Two 684 ball bearings, 4 × 9 × 4 mm, carry a blower's rotor at 5,500 rpm. This part holds them in line. Heights are from the blower's underside.

The lower bearing sits from 2.6 to 6.6 mm, the upper from 11.5 to 15.5 mm. A spring pushes the upper one down and the lower one up with about 5 N, and their outer rings must not move.

A plastic housing is moulded round the outside from 2.6 up to 10.5 mm, and must neither turn nor slip under 0.1 N m. Above that, a stator with a 12.04 mm bore is glued on. The rotor's foot, 11 mm across, hangs at 19.5 mm. Under a knock it must land on this part before it has dropped 0.8 mm, where the shaft would strike its seal. The spring, 5.4 mm across, stands inside. Expect 70 °C. One per blower, 50,000 a year.

Both seats must be true to each other, so I turn the tube from free-cutting brass and bore them in one chucking. The outside is 12 mm, to suit the stator.

The seats are 8.995 mm for a light press. Between them the bore narrows to 7.8 mm, which leaves a shoulder at 6.6 mm and another at 11.5 mm. The spring pushes the bearings towards each other, so each outer ring is held against its shoulder. Lead-ins 0.5 mm long, opening to 9.4 mm, start the bearings straight.

A groove 2 mm wide and 0.5 mm deep lets the plastic lock the tube endways, and a knurl stops it turning. The groove lies between the seats, where the wall is still 1.6 mm thick.

The tube ends at 19.1 mm. The rotor's foot therefore lands on its rim after 0.4 mm, half the drop that the shaft has.

The part in CadQuery (millimetres):

```python
"""Bearing tube. Both seats have a lead-in, and the preload keeps each outer ring against its shoulder."""

import cadquery as cq

BEARING_D = 9
BEARING_W = 4
BEARING_Z = (2.6, 11.5)
BEARING_SEAT = BEARING_D - 0.005  # within M7; the moulding closes only the lower seat, 0.003 more; warm brass gives 0.004 back on both
SEAT_LEAD_L, SEAT_MOUTH = 0.5, BEARING_D + 0.4
BOSS_Z = 19.5
KNOCK_GAP = 0.4  # under a knock, the rotor's boss lands on the tube
TUBE_D, TUBE_BORE, TUBE_TOP, TUBE_CHAMFER = 12, 7.8, BOSS_Z - KNOCK_GAP, 0.3
TUBE_GROOVE_Z, TUBE_GROOVE_W, TUBE_GROOVE_D = 7, 2, 11


def turned(points):
    """A round solid from its outline in (r, z)."""
    return cq.Workplane("XZ").polyline(points).close().revolve(360, (0, 0, 0), (0, 1, 0))


def tube_outside():
    """A groove and a knurl lock the tube in the scroll base, which is moulded round it. The knurl is drawn plain"""
    groove = (
        cq.Workplane("XY", origin=(0, 0, TUBE_GROOVE_Z))
        .circle(TUBE_D)
        .circle(TUBE_GROOVE_D / 2)
        .extrude(TUBE_GROOVE_W)
    )
    return (
        cq.Workplane("XY", origin=(0, 0, BEARING_Z[0]))
        .circle(TUBE_D / 2)
        .extrude(TUBE_TOP - BEARING_Z[0])
        .faces(">Z")
        .edges()
        .chamfer(TUBE_CHAMFER)
        .cut(groove)
    )


seat, mouth, bore, (low, high) = BEARING_SEAT / 2, SEAT_MOUTH / 2, TUBE_BORE / 2, BEARING_Z
result = tube_outside().cut(
    turned([(0, low), (mouth, low), (seat, low + SEAT_LEAD_L), (seat, low + BEARING_W), (bore, low + BEARING_W), (bore, high), (seat, high),
            (seat, high + BEARING_W), (mouth, high + BEARING_W + SEAT_LEAD_L), (mouth, TUBE_TOP), (0, TUBE_TOP)])
)
```
